The drone's engine hangs behind the pod on a wall that also closes the fuel bay and holds the wing's rear end. That wall is your part.

Measure from the crankshaft's axis. The pod's shell, bonded round most of the edge, is 265 mm wide inside at 63 mm below the axis, and reaches from 179 below to 133 above. Two box longerons, 20 wide and 30 high, pass through at x ±75, their tops 118 below.

Four M8 isolator studs sit at x ±65, z ±55, and two M6 catch screws at x ±62, z 0. Two M5 wing bolts at x ±55, 106 above, each carry 350 N. Grommets for 20 mm holes sit at x ±104, 36 below, and at x 95, 34 above; the last is for the fuel hose alone.

The engine weighs 9 kg, centred 160 mm behind the wall, and sees 3 g. Its crankcase reaches 100 °C, and its mufflers, 35 mm behind the wall, 300 °C. The HDPE fuel tank ends 30 mm ahead of the wall. Yearly need: 100.

Everything here lies in one plane, so the wall is a flat plate, laser-cut with all its holes in one setting. I choose 3 mm 7075-T6.

At 3 g the engine's 265 N acts 160 mm behind the wall, a moment of 42 N m. Over isolators 110 mm apart, that pushes or pulls each stud with about 190 N. A wing bolt's 350 N bears on 5 x 3 mm, or 23 MPa.

The edge follows the shell's inside, less a glue line. The longerons' openings have 0.1 mm round them for glue, so the loads pass into the longerons as well as the thin shell. Studs, catch screws and wing bolts get 9, 6.6 and 5.5 mm holes, and the grommets 20 mm.

Aluminium holds back heat and splashes, but not a long petrol fire. 7075 begins to melt near 480 °C and a petrol flame reaches about 1000 °C, so the bare plate wouldn't protect the tank. A 0.4 mm stainless steel sheet, which melts only near 1400 °C, therefore covers its engine side. It is a piece of its own, which I ask for along with the wall: 265 x 313 mm, 0.21 kg, laser-cut to the wall's outline. It has the same holes, but 24 mm ones round the grommets, to clear their rims, and none at the longerons, whose open ends lie flush there and are closed by it. It is bedded in fire-resistant sealant, and the isolators and wing bolts clamp it. Once the leads and the hose are in, the same sealant fills the grommets round them and is spread over their rims onto the steel, or the flame would get in through the 24 mm holes.

The isolators, with the engine, the catch screws' nuts and the heads of the wing bolts stand 0.4 mm further aft on the sheet; I ask their designers to place them so.

One limit remains: the sheet stops flame, not heat. In a long fire the plate behind it still softens, and so does the tank, so it only gains time to shut off the fuel and land.

The part in CadQuery (millimetres):

```python
"""Firewall. In its sketch x runs toward the left wing and y up from the ground; the crankshaft's axis is at x = 0, y = 506.
The plate lies about z = 0, and z points forward. The steel sheet on its rear face is a piece of its own."""

import math
import cadquery as cq


def corners(a, b):
    return [(i * a / 2, j * b / 2) for i in (1, -1) for j in (1, -1)]


BOND = 0.1
CLEAR = {3: 3.4, 4: 4.5, 5: 5.5, 6: 6.6, 8: 9}  # clearance holes, ISO 273
POD_MID, POD_WALL = 443, 1.5  # height of the widest line, where hull and canopy meet
POD_FULL = {1: 2.3, -1: 2.85}  # fullness of the section above and below it; 2 is an ellipse
POD_PAST = {1: 0.08, -1: 0.14}
POD = [  # y, half width, height above the widest line, depth below it
    (-1120, 15, 13, 19), (-1100, 58, 40, 42), (-1050, 103, 86, 66), (-960, 147, 147, 95), (-840, 179, 211, 120),
    (-700, 195, 256, 138), (-560, 191, 269, 147), (-400, 178, 264, 151), (-226, 167, 253, 152), (0, 159, 240, 151),
    (200, 152, 226, 151), (345, 146, 212, 147), (432, 134, 198, 118)]
NOSE_Y = POD[0][0]
TAIL_Y = POD[-1][0]
WING_Z = 604
ENGINE_Z = 506
LONGERON_X = 75
LONGERON = (20, 30, 1.5)
DECK_Z = 388
FIREWALL_T = 3
FIREWALL_Y = TAIL_Y - FIREWALL_T / 2
GROMMET_D = 20
FIREWALL_WAYS = ((104, 470), (-104, 470), (95, 540))
ROOT_RIB_X = 55
WING_BOLT_Z = (41, 8)
BUFFERS = corners(130, 110)
SNUBBER_X = 62


def through(rows, x, scale=lambda v: v):
    """The sizes at x, on smooth curves that pass through the rows and never overshoot them."""
    at, t = [scale(r[0]) for r in rows], scale(x)
    k = max(0, min(sum(a <= t for a in at) - 1, len(rows) - 2))
    h, f, sizes = at[k + 1] - at[k], (t - at[k]) / (at[k + 1] - at[k]), []
    for column in list(zip(*rows))[1:]:
        rates = [(b - a) / (q - p) for a, b, p, q in zip(column, column[1:], at, at[1:])]
        slopes = [rates[0], *(2 * a * b / (a + b) if a * b > 0 else 0 for a, b in zip(rates, rates[1:])), rates[-1]]
        sizes.append((1 - f) ** 2 * ((1 + 2 * f) * column[k] + f * h * slopes[k]) + f * f * ((3 - 2 * f) * column[k + 1] + (f - 1) * h * slopes[k + 1]))
    return sizes


def spread(a, b, count):
    return [a + (b - a) * k / (count - 1) for k in range(count)]


def superellipse(share, full):
    return max(1 - abs(share) ** full, 0) ** (1 / full)


def arch(half, high, full, past=0.0):
    """A superellipse from (half, 0) over (0, high) to (-half, 0). It begins the share past above its widest point."""
    wide = superellipse(past, full)
    turns = [(math.cos(a), math.sin(a)) for a in spread(math.atan2(past, wide), math.atan2(past, -wide), 21)]
    return [(half * c / r / wide, high * (s / r - past) / (1 - past)) for c, s in turns for r in [(abs(c) ** full + abs(s) ** full) ** (1 / full)]]


def from_nose(y):
    return math.sqrt(max(y - NOSE_Y + 1.5, 0))


def pod_row(y, wall=0.0):
    """Half width, height and depth at y, wall inside the outer surface."""
    if not wall:
        return through(POD, y, from_nose)
    rows = [[v - wall * math.cos(a) for v in through(POD, y + wall * math.sin(a), from_nose)] for a in spread(-1.5, 1.5, 13)]
    return [min(column) for column in zip(*rows)]


def pod_frame(y, thickness):
    """The outline of a frame that is bonded in at y, with the longerons' holes."""
    half, high, deep = map(min, *(pod_row(y + dy, POD_WALL + 1.2 * BOND) for dy in (-thickness / 2, thickness / 2)))
    upper = [(x, POD_MID + z) for x, z in arch(half, high, POD_FULL[1], POD_PAST[1])]
    lower = [(-x, POD_MID - z) for x, z in arch(half, deep, POD_FULL[-1], POD_PAST[-1])]
    return (
        cq.Workplane("XY").workplane(offset=-thickness / 2)
        .spline(upper, parameters=[float(k) for k in range(len(upper))])
        .spline(lower, parameters=[float(k) for k in range(len(lower))])
        .close()
        .pushPoints([(x, DECK_Z - LONGERON[1] / 2) for x in (LONGERON_X, -LONGERON_X)])
        .rect(LONGERON[0] + 2 * BOND, LONGERON[1] + 2 * BOND)
    )


result = (
    pod_frame(FIREWALL_Y, FIREWALL_T)
    .pushPoints([(x, ENGINE_Z + z) for x, z in BUFFERS]).circle(CLEAR[8] / 2)
    .pushPoints([(x, WING_Z + WING_BOLT_Z[1]) for x in (ROOT_RIB_X, -ROOT_RIB_X)]).circle(CLEAR[5] / 2)
    .pushPoints([(x, ENGINE_Z) for x in (SNUBBER_X, -SNUBBER_X)]).circle(CLEAR[6] / 2)
    .pushPoints(FIREWALL_WAYS).circle(GROMMET_D / 2)
    .extrude(FIREWALL_T)
)
```
